The front bearing of a servo motor must not move along its seat. This plate holds its outer ring from behind.

Interfaces, from the bearing's rear face, rearward positive:

- Bearing: outer ring 80 mm across with a 1 mm edge chamfer. Its fixed ring face ends inward at 69 mm; a thin shield lies inside that.
- Boss round the bearing: 100 mm outside, face at -0.25, with six M5 holes on a 90 mm circle. The screw heads are 5 mm high.
- Shaft shoulder: 52 mm across, turning at 3,000 rpm.
- A turning plate on the rotor begins at 12 mm. The end winding leaves a bore of 106 mm.

The shaft pushes rearward with up to 400 N, at about 100 °C. 400 plates are needed a year.

The plate is a ring, 100 mm outside, 71 inside and 5 thick, turned and drilled with six 5.5 mm holes. At 71 mm it covers the face of the bearing's outer ring but stays off the shield. With the screw heads on it, 2 mm remain to the rotor.

It rests on the bearing and not on the boss, so tightening the screws tilts its section until the 0.25 mm gap closes at the rim. That is 0.25 / 10.5 = 0.024 rad. The hoop stress at the bore is then 206,000 × 0.024 × 2.5 / 35.5, about 350 MPa. Mild steel, with 235 MPa, would yield at its faces and take a slight set, yet keep over nine tenths of its grip. I use 42CrMo4, quenched and tempered to a yield point of at least 550 MPa, so that the plate stays elastic and comes off flat when the bearing is changed. Twisting the plate that far takes about 110 N m, over a lever of 6 mm from screws to bearing, so the screws press on the ring with some 18 kN, far above the 400 N of thrust.

The ring's four edges are chamfered by 0.5 mm, and an oil film is protection enough inside the sealed motor.

CAD program (CadQuery, mm):

```python
"""Clamp plate."""

import math
import cadquery as cq

EDGE_BREAK = 0.5
CLEARANCE = {3: 3.4, 4: 4.5, 5: 5.5, 6: 6.6}
FRONT_SHOULDER_D = 71
FRONT_BOSS_D = 100
CLAMP_T = 5
CLAMP_SCREW_CIRCLE = 90
CLAMP_SCREWS = 6


def polar(diameter, angle):
    return diameter / 2 * math.cos(math.radians(angle)), diameter / 2 * math.sin(math.radians(angle))


CLAMP_HOLES = [polar(CLAMP_SCREW_CIRCLE, 360 / CLAMP_SCREWS * k) for k in range(CLAMP_SCREWS)]


def half_section(points):
    """Half the section of a round piece, as (radius, z)."""
    return cq.Workplane("XZ").polyline(points).close()


def ring_section(bore, outside, length, inner_edge=EDGE_BREAK, outer_edge=EDGE_BREAK):
    """A ring from z = 0 with its four edges chamfered."""
    a, b = bore / 2, outside / 2
    return [(a + inner_edge, 0), (b - outer_edge, 0), (b, outer_edge), (b, length - outer_edge), (b - outer_edge, length), (a + inner_edge, length), (a, length - inner_edge), (a, inner_edge)]


CLAMP_SECTION = ring_section(FRONT_SHOULDER_D, FRONT_BOSS_D, CLAMP_T)

plate = (
    half_section(CLAMP_SECTION)
    .revolve(360, (0, 0, 0), (0, 1, 0))
    .faces(">Z")
    .workplane(origin=(0, 0, 0))
    .pushPoints(CLAMP_HOLES)
    .hole(CLEARANCE[5])
)

result = plate
```
